Lifts one corner of a 24 g toy quadcopter, turning clockwise seen from above.

Datum: top of the motor pod, on the motor's axis.
- Shaft 0.8 mm, plain, ending 3.7 mm above the datum. The motor's bush ends 0.6 mm below it, in a 4.2 mm hole through the pod's top.
- The body under the disc rises to 0.5 mm at most.
- The next rotor's axis is 50.5 mm away and carries the same diameter; keep 8 mm between discs.
- Lift 6 g at about 24,500 rpm; top speed 36,000 rpm. The motor is rated at 0.5 mN m.
- It is pushed on at the bench and must come off with fingers, yet stay on in flight.
- An anticlockwise kind exists too. This one carries a single mark that can be seen and felt.
- It hits walls and floors. 400,000 a year, from a mould without slides.

Two blades in PP, injection moulded and parted along the blade edges, bend in a knock where a brittle plastic would chip.

The diameter is 39 mm, which leaves 11.5 mm to the next disc. The chord is widest, 7.3 mm, at 7.5 mm radius, where the blade angle is 18.5°; it falls to about 9° at the tip. Hover should take about 0.25 mN m, half the motor's rating; a thrust stand must confirm it.

At 36,000 rpm a blade of 0.068 g with its centre at 9.7 mm pulls about 9.4 N. On a root of 3.4 x 0.85 mm that is 3.2 MPa, light for PP.

The hub's blind bore is 3.7 mm deep, so the shaft's end sets the height. Only the last 2 mm, at 0.75 mm ±0.03, grip. The first 1.7 mm are 0.85 mm wide and guide, to keep the pull within reach of fingers. One raised pip on each blade is the mark.

The model, in CadQuery:

```python
"""Propeller A. Turns clockwise, seen from above."""

import math
import cadquery as cq

SHAFT_OUT = 4.8
MOTOR_TOP = 5.1
HUB_BOTTOM, HUB_D, HUB_H, HUB_CONE_H, HUB_EDGE_R = 6.2, 3.2, 4.9, 2, 0.6
HUB_CROWN_D, HUB_CROWN_H = 1.8, 0.2
HUB_BORE_D, HUB_BORE_DEEP = 0.75, MOTOR_TOP + SHAFT_OUT - HUB_BOTTOM  # a press fit on the shaft
HUB_GUIDE_D, HUB_GUIDE_DEEP = 0.85, 1.7  # the bore's mouth only guides, so that fingers can pull the propeller off
BLADE_PLAN = [(0.9, 1.25), (3, 2.55), (5, 3.35), (7.5, 3.65), (12, 3.05), (17, 2.3), (18.9, 1.6), (19.5, 0)]  # radius, half chord
BLADE_ROWS = [(0.7, 3, 24, 3.3, 1), (7.5, 4.3, 18.5, 3.25, 0.85), (14, 3.5, 13, 3.5, 0.8), (20.5, 2.6, 8, 3.8, 0.75)]  # radius, half width of the aerofoil, angle, height, thickness
BLADE_CAMBER, BLADE_EDGE = 0.4, 0.35
PIPS = {-1: 1, 1: 2}
PIP_D = 0.9
PIP_PITCH = 1.4
BLADE_PIPS_AT = 4.2
BLADE_PIP_TOP = 4.4


def lean(degrees):
    return math.tan(math.radians(degrees))


def post(d, z0, z1, draft):
    """A round post or pin, d across at z0, that narrows toward z1."""
    return (
        cq.Workplane("XZ")
        .polyline([(0, z0), (d / 2, z0), (d / 2 - abs(z1 - z0) * lean(draft), z1), (0, z1)])
        .close()
        .revolve(360, (0, 0, 0), (0, 1, 0))
    )


def blade_line(row, face):
    """A line across the blade: its back (face 1), its middle (0) or its underside (-1). The leading edge is at +y."""
    r, half, angle, z, thick = row
    rise, edge = half * lean(angle), face * BLADE_EDGE / 2
    return cq.Edge.makeBezier([
        cq.Vector(r, -half, z - rise + edge),
        cq.Vector(r, 0, z + 2 * BLADE_CAMBER + face * thick - edge),
        cq.Vector(r, half, z + rise + edge),
    ])


def propeller_form(pips):
    """Two blades on a hub, pitched to turn anticlockwise as seen from above."""
    sections = []
    for row in BLADE_ROWS:
        back, under = blade_line(row, 1), blade_line(row, -1)
        sections.append(cq.Wire.assembleEdges([
            back,
            cq.Edge.makeLine(back.endPoint(), under.endPoint()),
            under,
            cq.Edge.makeLine(under.startPoint(), back.startPoint()),
        ]))
    outline = (
        cq.Workplane("XY")
        .spline(BLADE_PLAN + [(r, -half) for r, half in BLADE_PLAN[-2::-1]])
        .close()
        .extrude(2 * HUB_H)
    )
    pip = post(PIP_D + 0.2, BLADE_PIP_TOP - 0.7, BLADE_PIP_TOP, 12).val()
    blade_pips = (
        cq.Workplane("XY", origin=(BLADE_PIPS_AT, 0, 0))
        .rarray(PIP_PITCH, 1, pips, 1)
        .eachpoint(lambda loc: pip.moved(loc))
    )
    blade = cq.Workplane(obj=cq.Solid.makeLoft(sections)).intersect(outline).union(blade_pips)

    guide = (  # lead-in and guide
        cq.Workplane("XZ")
        .polyline([(0, 0), (HUB_GUIDE_D / 2 + 0.3, 0), (HUB_GUIDE_D / 2, 0.3), (HUB_GUIDE_D / 2, HUB_GUIDE_DEEP - 0.2), (HUB_BORE_D / 2, HUB_GUIDE_DEEP), (0, HUB_GUIDE_DEEP)])
        .close()
        .revolve(360, (0, 0, 0), (0, 1, 0))
    )
    return (
        post(HUB_D, HUB_CONE_H, HUB_H - HUB_CROWN_H, 0)
        .faces(">Z").edges().fillet(HUB_EDGE_R)
        .union(post(HUB_CROWN_D, HUB_H - HUB_CROWN_H, HUB_H, 20))
        .union(post(HUB_D, HUB_CONE_H, 0, 1))
        .union(blade)
        .union(blade.rotate((0, 0, 0), (0, 0, 1), 180))
        .cut(post(HUB_BORE_D, 0, HUB_BORE_DEEP, 0))
        .cut(guide)
    )


result = propeller_form(PIPS[-1]).mirror("XZ")
```
